This is the chassis of a 33 g toy quadcopter that falls from 1.5 m onto hard floors. Heights are from the ground, x forward from the centre. Four upright 7 mm motor cans at (±32.5, ±32.5) have their lower rims at 8 mm, need air and take a 40 N upward pull. Two 0.6 mm leads run inward from each, under a 3 mm lamp lying along the diagonal at 12.3 mm, 23.5 mm out. A battery pouch 20 mm wide and 7.5 mm thick slides in from the rear to x = 12, underside at 5.95 mm, and comes out by hand. Its roof, the deck, needs support at 13.5 mm, and at 14.95 mm at (0, ±12.7), where two 1.2 mm self-tapping screws hold it and the flight board down and reach to 12.2 mm. The canopy joins at 13.5 mm, with 0.8 mm spigots, 2.8 mm wide at (±7.6, ±14.1) and 2.4 mm wide 52.2 mm out. Self-tapping screws 5 mm long rise through the chassis into them: 1.4 mm with 2.7 mm heads into the wider ones, 1.2 mm with 2.3 mm heads into the others. Feet with 3.2 mm necks grip a floor from 1.7 to 2.7 mm. Yearly need: 100,000.

Nearly everything enters from above, so the chassis is an open tray, injection moulded in ABS with a 0.95 mm wall. Three ribs round each motor form a ledge at 8 mm that takes the can's downward blows. Crush ribs on them squeeze it by 0.1 mm each; the canopy must share the 40 N pull.

Windows in the pods let air reach the cans. Core and cavity meet in them at 3 degrees, so the mould needs no slide. Three cross ribs in each arm have 1.1 mm slots that pinch the pair of leads, and the middle one also grips the lamp, which then shuts its slot.

The battery bay is 20.6 mm wide, with a mouth flared by 10 degrees to guide the pouch. Two ribs back the front stop wall, which takes the cell's push in a nose-first fall. A slot in the belly runs 1.3 mm past the cell's front face, so a fingernail can push it out.

The part in CadQuery (millimetres):

```python
"""Lower shell."""

import math
import cadquery as cq

MOTOR_PITCH = 65
MOTOR_U = MOTOR_PITCH / math.sqrt(2)
ARM_ANGLES = (45, 135, 225, 315)  # front left, rear left, rear right, front right
SEAM = 13.5
WALL = 0.95
DRAFT, SHUT_DRAFT = 1, 3  # on the plastic, and where the steel of core and cavity shut on each other
RIB, LEAD_IN = 0.9, 0.3
PLAY = 0.2  # on the diameter of a moulded seat
REACH = 7  # ribs and blocks are drawn this far out, and trimmed to the skin
STATIONS = [
    (12.3, 12.3, 0, (5.3, 0.89, 2.0), (24.0, 0.88, 1.1)),  # waist
    (15.6, 9.4, 8, (5.3, 0.87, 1.8), (23.3, 0.87, 1.1)),
    (19.5, 6.9, 15.5, (5.7, 0.78, 1.5), (21.3, 0.85, 1.1)),
    (24, 5.0, 22.4, (6.7, 0.72, 1.3), (19.1, 0.84, 1.1)),
    (29, 3.9, 28.6, (7.5, 0.68, 1.2), (17.9, 0.84, 1.1)),  # neck
    (34, 3.9, 33.8, (6.8, 0.66, 1.2), (17.7, 0.85, 1.2)),
    (38, 4.8, 37.8, (4.3, 0.64, 1.4), (18.0, 0.86, 1.5)),
    (42, 5.8, 41.4, (1.3, 0.66, 2.2), (18.3, 0.88, 1.9)),
    (46, 6.1, 44.2, (1.0, 0.74, 2.6), (18.3, 0.88, 2.0)),  # motor
    (49.5, 5.2, 45.6, (1.0, 0.80, 2.4), (18.3, 0.88, 2.0)),
    (52.5, 3.4, 46.4, (1.0, 0.72, 2.3), (18.3, 0.90, 2.0)),
    (54.4, 1.7, 47.0, (1.0, 0.62, 2.2), (18.3, 0.91, 2.0)),
    (55.1, 0, 47.5, (1.0, 0.56, 2.2), (18.3, 0.91, 2.0)),  # point of the pod
]
CONTOURS, ROOM_PAST = 20, 0.3
LOWER, UPPER = -1, 1
CAN_D, CAN_TOP = 7, 24
CAN_L = 16
CAN_Z = CAN_TOP - CAN_L
MOTOR_BORE = CAN_D + PLAY
CRUSH = 0.1
LEDGE_ANGLES = (0, 130, -130)  # ribs about the motor
LEDGE_R, POD_ROOM_D = 2.4, 7.7
LOWER_GRIP_TOP = 10.6
GRIP_RAMP = 1.4
LOWER_NOSE_U = 48.6
WINDOWS = [(45.3, 5.0, -1, 3.5, 6.5, 12.2), (39.7, 3.8, 17, 3.0, 7.0, 12.2)]  # u, v and heading of the shut-off, width, sill, lintel
DIMPLE_U, DIMPLE_V, DIMPLE_HEADING, DIMPLE_TOP = 50.3, 3.7, -28, 12.3
FOOT_D, FOOT_H = 5.8, 1.7
POD_FLOOR = FOOT_H + 1
FOOT_HOLE = 3.2
BODY_SCREW = (1.4, 5, 2.7, 1.1)
POD_SCREW = (1.2, 5, 2.3, 1.0)
BODY_SCREW_X, BODY_SCREW_Y, BODY_WELL_D = 7.6, 14.1, 3.2
POD_SCREW_U, POD_WELL_D, POD_SEAT = 52.2, 2.6, 11.5
BODY_SEAT = 11.8
SMALL_PILOT = 0.95
BOSS_D, SMALL_BOSS_D, SPIGOT_H = 2.8, 2.4, 0.8
BOARD_PILOT_END = 8.8
CELL_W = 20
CELL_H = 7.5
CELL_FRONT, BELLY = 12, 5
CELL_Z = BELLY + WALL
BAY_W, BAY_H = CELL_W + 0.6, CELL_H + 0.5
MOUTH_X, MOUTH_FLARE, MOUTH_L = -13.3, 10, 13  # the bay widens from here to the rear
CAGE_REAR, CAGE_FRONT, CAGE_LIP, CAGE_R, CAGE_H, CAGE_FLARE = -15.5, 14.4, 0.8, 1.4, 4, 15
WEB_W, STOP_Y = 3.6, 4  # webs tie the screw bosses to the bay's walls, and ribs the stop wall to the nose
NAIL_X, NAIL_Z = 13.3, 7.8  # the front slot runs under the stop wall, so that a fingernail gets behind the cell
SLOT_Y, SLOT_R = 9.4, 0.5
CHEVRON_SLOT = [(-11.8, 0), (-9.3, SLOT_Y), (-7, SLOT_Y), (-8, 0)]  # left halves
MIDDLE_SLOT = [(-5.8, 0), (-5.8, 0.9), (-2.8, 0.9), (0.2, 2.5), (5.4, 2.5), (5.4, 0)]
SIDE_SLOT = [(-5.8, 3.6), (-5.8, 5.3), (-2.6, 5.3), (1.2, 8), (7.4, 8), (6.2, 5.1), (0.6, 5.1), (-2.4, 3.6)]
FRONT_SLOT = [(7.6, 0), (8, 4), (10, SLOT_Y), (NAIL_X, SLOT_Y), (NAIL_X, 0)]
EAR_Y = 12.7
DECK_T, DECK_Z = 1, CELL_Z + BAY_H
DECK_TOP = DECK_Z + DECK_T
LAMP_U = 23.5
LAMP_Z = 12.3
LAMP_D = 3
LAMP_FLANGE_L = 1
LAMP_GRIP, CRADLE_V = 0.05, 2.6
FORK_U, FORK_TOP, FORK_SLOT, FORK_FLOOR = 34, 11.5, 1.1, 9.2  # the slot pinches the pair of leads by 0.1
ORIGIN, X_AXIS, Z_AXIS = (0, 0, 0), (1, 0, 0), (0, 0, 1)
BODY_SCREWS = [(sx * BODY_SCREW_X, sy * BODY_SCREW_Y) for sx in (1, -1) for sy in (1, -1)]
POD_SCREWS = [(POD_SCREW_U * math.cos(math.radians(angle)), POD_SCREW_U * math.sin(math.radians(angle))) for angle in ARM_ANGLES]
BOARD_HOLES = [(0, EAR_Y), (0, -EAR_Y)]


def flank_point(k, side, t):
    """The point at t of station k's conic, from the seam (0) to the keel or crown (1)."""
    column = 4 if side == UPPER else 3
    before, station, after = STATIONS[abs(k - 1)], STATIONS[k], STATIONS[min(k + 1, len(STATIONS) - 1)]
    (u, v, middle), (z, corner, fullness) = station[:3], station[column]
    slope = (after[column][0] - before[column][0]) / (after[2] - before[2]) if k else 0
    reach = (u - middle) * corner
    a, b, c = (1 - t) ** 2, 2 * fullness * t * (1 - t), t * t
    total = cq.Vector(u, v, SEAM) * a + cq.Vector(middle + reach, v * corner, z + slope * reach) * b + cq.Vector(middle, 0, z) * c
    return total * (1 / (a + b + c))


def flank_loft(rows):
    """One flank of one arm, lofted through contours so that it meets both mirror planes without a crease. Gives the face and its seam line."""
    contours = []
    for k, row in enumerate(rows):
        tangents = []
        for end, step, square in ((0, row[1] - row[0], cq.Vector(1, -1, 0).normalized()), (-1, row[-1] - row[-2], cq.Vector(0, 1, 0))):
            down = (rows[min(k + 1, CONTOURS)][end] - rows[max(k - 1, 0)][end]).normalized()
            lean = down * down.dot(step) * (k / CONTOURS) ** 3
            tangents.append(cq.Vector(step.x, 0, 0) if k == CONTOURS else square * square.dot(step) + lean)
        contours.append(cq.Edge.makeSpline(row, tangents=tangents, parameters=[float(i) for i in range(len(row))], scale=False))
    surface = cq.Solid.makeLoft([cq.Wire.assembleEdges([line]) for line in contours])
    return surface.Faces()[0], contours[0]


def flank(side, inset):
    """The outer flank, or the one that lies inset behind it."""
    levels = [0.35 * (1 - math.cos(math.pi * k / CONTOURS)) + 0.3 * k / CONTOURS for k in range(CONTOURS + 1)]
    if not inset:
        return flank_loft([[flank_point(k, side, t) for k in range(len(STATIONS))] for t in levels])
    outer, steps = flank(side, 0)[0], 2 * (len(STATIONS) - 1)
    u0, u1, v0, v1 = outer._uvBounds()

    def normal_and_point(s, t):
        return outer.normalAt(u0 + s * (u1 - u0), v0 + t * (v1 - v0))

    inward = -math.copysign(inset, normal_and_point(0.5, 0.5)[0].y)
    rows = []
    for t in levels[:-1]:
        row = []
        for s in (i / steps for i in range(steps + 1)):
            level = min(1, 3 * (s * t) ** 6)  # the pod's floor and roof are flat inside
            normal, point = normal_and_point(s, t)
            row.append(point + normal.normalized() * (inward * (1 - level)) - cq.Vector(0, 0, side * inset * level))
        waist = (row[0].x + row[0].y) / 2
        row[0], row[-1] = cq.Vector(waist, waist, row[0].z), cq.Vector(row[-1].x, 0, row[-1].z)
        rows.append(row)
    rows[0] = [a + (b - a) * ((SEAM - side * ROOM_PAST - a.z) / (b.z - a.z)) for a, b in zip(rows[0], rows[2])]
    keel = [normal_and_point(i / steps, 1.0)[1] for i in range(steps + 1)]
    ways = [cq.Vector(1, 0, 0), *((b - a).normalized() for a, b in zip(keel, keel[2:])), cq.Vector(1, 0, 0)]
    return flank_loft([*rows, [p + cq.Vector(way.z, 0, -way.x) * (side * inset) for p, way in zip(keel, ways)]])


def skin(side, inset=0):
    """The solid between the seam plane and eight flanks: the outside of a shell, or with inset its room."""
    faces, seam = (
        [half.rotate(cq.Vector(0, 0, 0), cq.Vector(0, 0, 1), angle) for half in (shape, shape.mirror("XZ")) for angle in ARM_ANGLES]
        for shape in flank(side, inset)
    )
    lid = cq.Face.makeFromWires(cq.Wire.assembleEdges(seam))
    return cq.Workplane(obj=cq.Solid.makeSolid(cq.Shell.makeShell([*faces, lid])))


def gather(*parts):
    """The solids of several parts on one stack."""
    return cq.Workplane("XY").newObject([solid for part in parts for solid in part.solids().vals()])


def turned(*points):
    """The solid of revolution about Z with this outline of radii and heights."""
    return cq.Workplane("XZ").polyline(points).close().revolve(360, (0, 0, 0), (0, 1, 0))


def post(d, z_small, z_large):
    """A drafted round post, d across at z_small and growing toward z_large."""
    grown = d / 2 + abs(z_large - z_small) * math.tan(math.radians(DRAFT))
    return turned((0, z_small), (d / 2, z_small), (grown, z_large), (0, z_large))


def wedge(x0, x1, y0, y1, z_small, z_large, draft=DRAFT):
    """A drafted block that has these sizes at z_small and grows toward z_large."""
    grow = 2 * abs(z_large - z_small) * math.tan(math.radians(draft))
    return (
        cq.Workplane("XY", origin=((x0 + x1) / 2, (y0 + y1) / 2, z_small))
        .rect(abs(x1 - x0), abs(y1 - y0))
        .workplane(offset=z_large - z_small)
        .rect(abs(x1 - x0) + grow, abs(y1 - y0) + grow)
        .loft(ruled=True)
    )


def lead_in(d, z):
    """The chamfer at the mouth of a hole that opens upward at z."""
    return turned((0, z - 2 * LEAD_IN), (d / 2 - LEAD_IN, z - 2 * LEAD_IN), (d / 2 + 2 * LEAD_IN, z + LEAD_IN), (0, z + LEAD_IN))


def on_arms(*parts):
    return gather(*(part.rotate(ORIGIN, Z_AXIS, angle) for angle in ARM_ANGLES for part in parts))


def on_flanks(*parts):
    return on_arms(*parts, *(part.mirror("XZ") for part in parts))


def funnel(half_width, z_small, z_large, draft):
    """A drafted block that has this half width at MOUTH_X and z_small, and flares to the rear."""
    sections = []
    for z in (z_small, z_large):
        grow = abs(z - z_small) * math.tan(math.radians(draft))
        narrow = half_width + grow / math.cos(math.radians(MOUTH_FLARE))
        wide = narrow + (MOUTH_L + grow) * math.tan(math.radians(MOUTH_FLARE))
        rear = MOUTH_X - MOUTH_L - grow
        sections.append(cq.Wire.makePolygon([(MOUTH_X, -narrow, z), (MOUTH_X, narrow, z), (rear, wide, z), (rear, -wide, z)], close=True))
    return cq.Workplane(obj=cq.Solid.makeLoft(sections, True))


def bay():
    """The cell's room and its flared mouth, open to the rear."""
    return gather(wedge(MOUTH_X - 2, CELL_FRONT, -BAY_W / 2, BAY_W / 2, CELL_Z, SEAM + 1),
                  funnel(BAY_W / 2 - 0.35, CELL_Z, SEAM + 1, SHUT_DRAFT))


def window_halves(side):
    """The pod windows as their steel forms them: from below outside the shut-off, from above inside it."""
    halves = []
    for u, v, heading, width, sill, lintel in WINDOWS:
        middle, high = (sill + lintel) / 2, (lintel - sill) / 2
        lean = high * math.tan(math.radians(DRAFT))
        if side == LOWER:
            half = wedge(-width / 2, width / 2, lean, 3, high, 1 - middle)
        else:
            half = wedge(-width / 2, width / 2, -2, -lean, -high, SEAM + 1 - middle)
        halves.append(half.rotate(ORIGIN, X_AXIS, DRAFT - SHUT_DRAFT).rotate(ORIGIN, Z_AXIS, heading).translate((u, v, middle)))
    return on_flanks(*halves)


def dimples():
    """The three-cornered dimples beside the point of each pod."""
    outline = cq.Wire.makePolygon([(0, 0, DIMPLE_TOP), (3, 1.6, DIMPLE_TOP), (-3, 1.6, DIMPLE_TOP)], close=True)
    outline = outline.fillet2D(0.6, [min(outline.Vertices(), key=lambda vertex: vertex.Y)])
    way = cq.Vector(0, -math.tan(math.radians(DRAFT)), -1) * DIMPLE_TOP
    dimple = cq.Workplane(obj=cq.Solid.extrudeLinear(cq.Face.makeFromWires(outline), way))
    return on_flanks(dimple.rotate(ORIGIN, Z_AXIS, DIMPLE_HEADING).translate((DIMPLE_U, DIMPLE_V, 0)))


def wells():
    """The screw wells in the flanks, the scoops in the pods' points and the feet's seats, all open downward."""
    scoop = (
        cq.Workplane("XY", origin=(POD_SCREW_U + 2, 0, POD_SEAT))
        .slot2D(4 + POD_WELL_D, POD_WELL_D)
        .extrude(-POD_SEAT, taper=-DRAFT)
    )
    return gather(*(post(BODY_WELL_D, BODY_SEAT, BELLY - 1).translate((x, y, 0)) for x, y in BODY_SCREWS),
                  on_arms(scoop, post(FOOT_D + PLAY, FOOT_H, 0).translate((MOTOR_U, 0, 0))))


def fork(u, half_width, top, seat_d=0):
    """A rib across an arm with a flared slot for the motor leads, and above that a seat for the lamp, which shuts the slot"""
    throat = FORK_FLOOR + 1.2
    outline = [(FORK_SLOT / 2 - 0.02, FORK_FLOOR), (FORK_SLOT / 2, throat), (FORK_SLOT / 2 + 0.7, throat + 1.5)]
    slot = (
        cq.Workplane("YZ", origin=(u - 1, 0, 0))
        .polyline([*outline, *((-v, z) for v, z in outline[::-1])])
        .close()
        .extrude(RIB + 2)
    )
    part = wedge(u, u + RIB, -half_width, half_width, top, BELLY).cut(slot)
    if seat_d:
        r = seat_d / 2
        seat = (
            cq.Workplane("YZ", origin=(u - 1, 0, 0))
            .moveTo(-r, LAMP_Z)
            .threePointArc((0, LAMP_Z - r), (r, LAMP_Z))
            .lineTo(r + 0.02, top - 2 * LEAD_IN)
            .lineTo(r + LEAD_IN / 2, top + 0.1)
            .lineTo(-r - LEAD_IN / 2, top + 0.1)
            .lineTo(-r - 0.02, top - 2 * LEAD_IN)
            .close()
            .extrude(RIB + 2)
        )
        part = part.cut(seat)
    return part


def crush_rib(z_clear, z_full, z_end):
    """A V-shaped rib about a motor's axis, which ramps up from outside the bore to its full height"""
    tip = CAN_D / 2 - CRUSH
    sections = [
        cq.Wire.makePolygon([(x, 0, z), (x + RIB / 2, -RIB / 2, z), (x + RIB / 2, RIB / 2, z)], close=True)
        for z, x in ((z_clear, MOTOR_BORE / 2 + 0.1), (z_full, tip), (z_end, tip))
    ]
    return cq.Workplane(obj=cq.Solid.makeLoft(sections, True))


def spigots():
    """The place and diameter of the spigot round each screw that closes the shells"""
    return [*((place, BOSS_D) for place in BODY_SCREWS), *((place, SMALL_BOSS_D) for place in POD_SCREWS)]


def pilot(d, mouth, end):
    """A cored hole for a self-tapping screw, d across where the thread begins"""
    way, taper = math.copysign(1, end - mouth), abs(end - mouth) * math.tan(math.radians(DRAFT / 2))
    return turned((0, mouth - way * 0.1), (d / 2 + LEAD_IN, mouth - way * 0.1), (d / 2, mouth + way * LEAD_IN), (d / 2 - taper, end), (0, end))


def make_lower_shell():
    """The chassis: motors, leads, lamps, deck and board go into it from above."""
    cage = (
        cq.Workplane("XY", origin=((CAGE_REAR + CAGE_FRONT) / 2, 0, BELLY))
        .sketch()
        .rect(CAGE_FRONT - CAGE_REAR, BAY_W + 2 * CAGE_LIP)
        .vertices()
        .fillet(CAGE_R)
        .finalize()
        .extrude(CAGE_H, taper=-CAGE_FLARE)
        .faces("<Z")
        .edges()
        .fillet(CAGE_R / 2)
    )

    rib = (
        wedge(LEDGE_R, REACH, -RIB / 2, RIB / 2, SEAM - 1, POD_FLOOR - 1)
        .cut(post(CAN_D + PLAY / 2, CAN_Z, SEAM))  # the can is pressed down onto this ledge, which bears on its rim and end cap
        .cut(lead_in(CAN_D + PLAY, SEAM - 1))
        .union(crush_rib(LOWER_GRIP_TOP + GRIP_RAMP, LOWER_GRIP_TOP, CAN_Z - 1))
    )
    pod = (
        wedge(LOWER_NOSE_U, LOWER_NOSE_U + REACH, -REACH, REACH, SEAM, POD_FLOOR - 0.5)  # nose round the screw well
        .cut(post(POD_ROOM_D, POD_FLOOR - 1, SEAM).translate((MOTOR_U, 0, 0)))
        .union(gather(*(rib.rotate(ORIGIN, Z_AXIS, angle).translate((MOTOR_U, 0, 0)) for angle in LEDGE_ANGLES)))
        .union(cq.Workplane("XY", origin=(MOTOR_U, 0, 0)).circle(REACH).extrude(POD_FLOOR))
    )

    fittings = on_arms(
        pod,
        fork(FORK_U, REACH, FORK_TOP),
        fork(LAMP_U + LAMP_FLANGE_L + PLAY / 2, REACH, SEAM, LAMP_D - LAMP_GRIP),
        fork(LAMP_U - RIB - PLAY / 2, CRADLE_V, SEAM, LAMP_D + PLAY),
    ).combine()
    outside = BAY_W / 2 + 1.05  # unbroken walls guide the cell, and a flat one stops it
    fittings = (
        fittings
        .union(wedge(MOUTH_X - 1, CELL_FRONT + 1.05, -outside, outside, SEAM, BELLY))
        .union(funnel(outside - 0.05, SEAM, BELLY, DRAFT))
        .union(wedge(CELL_FRONT, NAIL_X + RIB, 0.3 - outside, outside - 0.3, NAIL_Z + RIB, BELLY))  # sill over the front slot
    )
    for y in (STOP_Y, -STOP_Y):  # back the stop wall
        fittings = fittings.union(wedge(CELL_FRONT, CELL_FRONT + REACH, y - RIB / 2, y + RIB / 2, SEAM - 1, BELLY))
    for x, y in BODY_SCREWS:
        fittings = (
            fittings
            .union(post(BODY_WELL_D + 2 * WALL, SEAM, BELLY).translate((x, y, 0)))
            .union(wedge(x - RIB / 2, x + RIB / 2, y, y + math.copysign(4, y), SEAM - 1, BELLY))
            .union(wedge(x - WEB_W / 2, x + WEB_W / 2, math.copysign(BAY_W / 2, y), y, SEAM, BELLY))
        )
    for x, y in BOARD_HOLES:
        fittings = (
            fittings
            .union(post(SMALL_BOSS_D, DECK_TOP, BELLY).translate((x, y, 0)))
            .union(wedge(x - RIB, x + RIB, math.copysign(BAY_W / 2, y), y, SEAM, BELLY))
        )
    fittings = fittings.intersect(skin(LOWER, WALL / 2))

    # its tip locates the deck
    board_boss = post(SMALL_BOSS_D, DECK_TOP, SEAM).faces(">Z").edges().chamfer(LEAD_IN / 2)

    slots = cq.Workplane("XY", origin=(0, 0, BELLY - 1))
    for outline in (CHEVRON_SLOT, MIDDLE_SLOT, SIDE_SLOT, FRONT_SLOT):
        slots = slots.polyline(outline).close()
    slots = slots.extrude(NAIL_Z - BELLY + 1).mirror("XZ", union=True).edges("|Z").fillet(SLOT_R)

    sockets = [
        post(d + PLAY, SEAM - SPIGOT_H, SEAM + 1).union(lead_in(d + PLAY, SEAM)).translate((x, y, 0))
        for (x, y), d in spigots()
    ]

    return (
        skin(LOWER)
        .union(cage)
        .cut(skin(LOWER, WALL))
        .cut(gather(window_halves(LOWER), window_halves(UPPER)))
        .union(fittings)
        .union(gather(*(board_boss.translate((x, y, 0)) for x, y in BOARD_HOLES)))
        .cut(bay())
        .cut(slots)
        .cut(gather(wells(), dimples()))
        .cut(cq.Workplane("XY").pushPoints(BODY_SCREWS).circle((BODY_SCREW[0] + PLAY) / 2).extrude(SEAM + 1))
        .cut(cq.Workplane("XY").pushPoints(POD_SCREWS).circle((POD_SCREW[0] + PLAY) / 2).extrude(SEAM + 1))
        .cut(gather(*sockets))
        .cut(gather(*(pilot(SMALL_PILOT, DECK_TOP, BOARD_PILOT_END).translate((x, y, 0)) for x, y in BOARD_HOLES)))
        .cut(cq.Workplane("XY").polarArray(MOTOR_U, ARM_ANGLES[0], 360, 4).circle(FOOT_HOLE / 2).extrude(POD_FLOOR + 1))
    )


result = make_lower_shell()
```
